- The main rudder of a swimming robot; it turns ±30° at up to 1.4 m/s.
- Datum: servo output axis at the top of the case; x aft, z up, in mm.
- The servo's plastic arm drives it: hub 7 in diameter, arm 4 wide reaching x 15, between z 3.2 and 5.2.
- The output shaft has an M2 thread from z 4 down. The servo gives 0.3 N m at most, 0.1 N m for long.
- A fixed fin below ends at z 1, from x 24 aft.
- Propeller ducts end at x 89; nothing should stand out behind them.
- An acoustic modem ahead must see over it: stay below z 60.
- Fresh pool water; five a year.

I want a large rudder, but one that the servo can turn with torque to spare. The blade runs from x -8.5 to 89 and up to z 35. Its 2,700 mm² take about 2.7 N at full speed, and with the pressure at 45 mm that is 0.12 N m. The servo manages this in a turn but shouldn't hold it for long. The 8.5 mm ahead of the axis gives back a little of the torque.

The root starts at z 3, 2 mm above the fin. The section is 10.4 mm thick there, which leaves about 1.2 mm of wall beside the pocket for the arm's hub. Higher up it thins, and the top edge slopes down to the front.

The pocket carries the torque. One M2 x 12 screw, its head sunk to z 12, reaches 4 mm into the shaft's thread and clamps flap and arm together. I print the flap lying flat, in PA12 powder.

The part in FreeCAD (millimetres):

```python
"""Upper flap."""

import math

import FreeCAD as App
import Part
from FreeCAD import Vector

LENGTH = 420
PUSH_FIT = 0.2            # play on each side of the servo's arm, which the screw then clamps to the flap
M2_CLEAR = 2.4
M2_HEAD_ROOM = 4.4
HORN_D, HORN_LENGTH, HORN_TIP_D, HORN_Z = 7, 13, 4, (1, 3.2, 5.2)
RUDDER_X = 331
FLAP_ROOT = 3
FLAP_SCREW_SEAT = 12
RUDDER_CHORD = LENGTH - RUDDER_X
RUDDER_FOIL = [(-8.5, 0), (-7.5, 2.4), (-4, 4.4), (2, 5.2), (14, 5.1), (40, 3.9), (RUDDER_CHORD, 1.2)]
UPPER_EDGE = [(-9, 16), (17, 28.5), (41, 33.8), (63, 35.3), (RUDDER_CHORD + 1, 35)]
UPPER_TIP_SCALE = 0.6


def spline(points):
    curve = Part.BSplineCurve()
    curve.interpolate(points)
    return curve.toShape()


def foil(points, z, thickness=1):
    """A symmetric section with a round nose and a blunt trailing edge."""
    points = [(x, y * thickness) for x, y in points]
    points = [Vector(x, -y, z) for x, y in points[:0:-1]] + [Vector(x, y, z) for x, y in points]
    return Part.Wire([spline(points), Part.makeLine(points[-1], points[0])])


def horn_outline(z, play=0):
    r = HORN_D / 2 + play
    tip_r = HORN_TIP_D / 2 + play
    x = math.sqrt(r**2 - tip_r**2)    # where the arm meets the hub
    hub = Part.Arc(Vector(x, tip_r, z), Vector(-r, 0, z), Vector(x, -tip_r, z))
    tip = Part.Arc(Vector(HORN_LENGTH, -tip_r, z), Vector(HORN_LENGTH + tip_r, 0, z), Vector(HORN_LENGTH, tip_r, z))
    return Part.Face(Part.Wire([
        hub.toShape(),
        Part.makeLine(Vector(x, -tip_r, z), Vector(HORN_LENGTH, -tip_r, z)),
        tip.toShape(),
        Part.makeLine(Vector(HORN_LENGTH, tip_r, z), Vector(x, tip_r, z)),
    ]))


def horn_seat(body, screw_seat):
    """The pocket that the horn drives, and the hole for its screw."""
    body = body.cut(horn_outline(HORN_Z[2], PUSH_FIT).extrude(Vector(0, 0, -HORN_Z[2])))
    body = body.cut(Part.makeCylinder(M2_CLEAR / 2, screw_seat - FLAP_ROOT, Vector(0, 0, FLAP_ROOT)))
    return body.cut(Part.makeCylinder(M2_HEAD_ROOM / 2, 20, Vector(0, 0, screw_seat)))


flap = Part.makeLoft([foil(RUDDER_FOIL, FLAP_ROOT), foil(RUDDER_FOIL, UPPER_EDGE[-1][1] + 2, UPPER_TIP_SCALE)], True, True)

edge = [Vector(x, 0, z) for x, z in UPPER_EDGE]
corners = [edge[-1], Vector(edge[-1].x, 0, 0), Vector(edge[0].x, 0, 0), edge[0]]
side = Part.Face(Part.Wire([spline(edge)] + [Part.makeLine(a, b) for a, b in zip(corners, corners[1:])]))
flap = flap.common(side.extrude(Vector(0, -10, 0)).fuse(side.extrude(Vector(0, 10, 0))).removeSplitter())

flap = horn_seat(flap, FLAP_SCREW_SEAT)

result = flap
Part.show(result)
```
